A bicycle wheel hangs its hub in the rim on 32 of these wires.
- Hub end: hooks through a 2.6 mm hole in a flange 3 mm thick. Half the spokes enter from inside and half from outside.
- Rim end: screws into a standard nipple for 2 mm wire, 56 threads an inch. The nipple's seat lies 268.9 mm from the middle of the flange hole, and its thread reaches 9 mm back from there.
- The wire leaves the flange nearly flat along its face.
- Tension: about 1,000 N, so that none goes slack when the wheel carries 1.1 kN. The pull varies with every turn of the wheel.
- Rain and road salt; coloured red.
- 1,280,000 a year, for two wheels on each of 20,000 bicycles.

Hard-drawn stainless 304 wire, 2 mm thick, carries 1,000 N at 318 MPa along its plain length and doesn't depend on its paint to resist salt. At over a million a year it has to be a wire part with no cutting: headed, bent and thread-rolled.

The head is 3.8 mm across, well over the 2.6 mm hole. From under the head to the middle of the wire is 4.5 mm: 3 mm of flange, half the wire, and 0.5 mm to let the bend lie against the hole's edge. A longer elbow would leave the bend unsupported, and it would flex at every turn.

From the elbow to the tip is 269 mm, so the tip ends level with the nipple's seat and fills the 9 mm of thread behind it. The last 12 mm is threaded, which leaves a little for truing. The paint is masked off the thread.

The part in CadQuery (millimetres):

```python
"""Spoke."""

import cadquery as cq

SPOKE_D = 2
SPOKE_L = 269
ELBOW = 4.5
ELBOW_R = 2
SPOKE_HEAD = (3.8, 1.4)

SPOKE_PATH = (
    cq.Workplane("XZ")
    .moveTo(-ELBOW, 0)
    .lineTo(-ELBOW_R, 0)
    .tangentArcPoint((0, ELBOW_R), relative=False)
    .lineTo(0, SPOKE_L)
)

spoke = cq.Workplane("YZ", origin=(-ELBOW, 0, 0)).circle(SPOKE_D / 2).sweep(SPOKE_PATH)
head = (
    cq.Workplane("YZ", origin=(-ELBOW, 0, 0))
    .circle(SPOKE_HEAD[0] / 2)
    .extrude(-SPOKE_HEAD[1])
)

result = spoke.union(head)
```
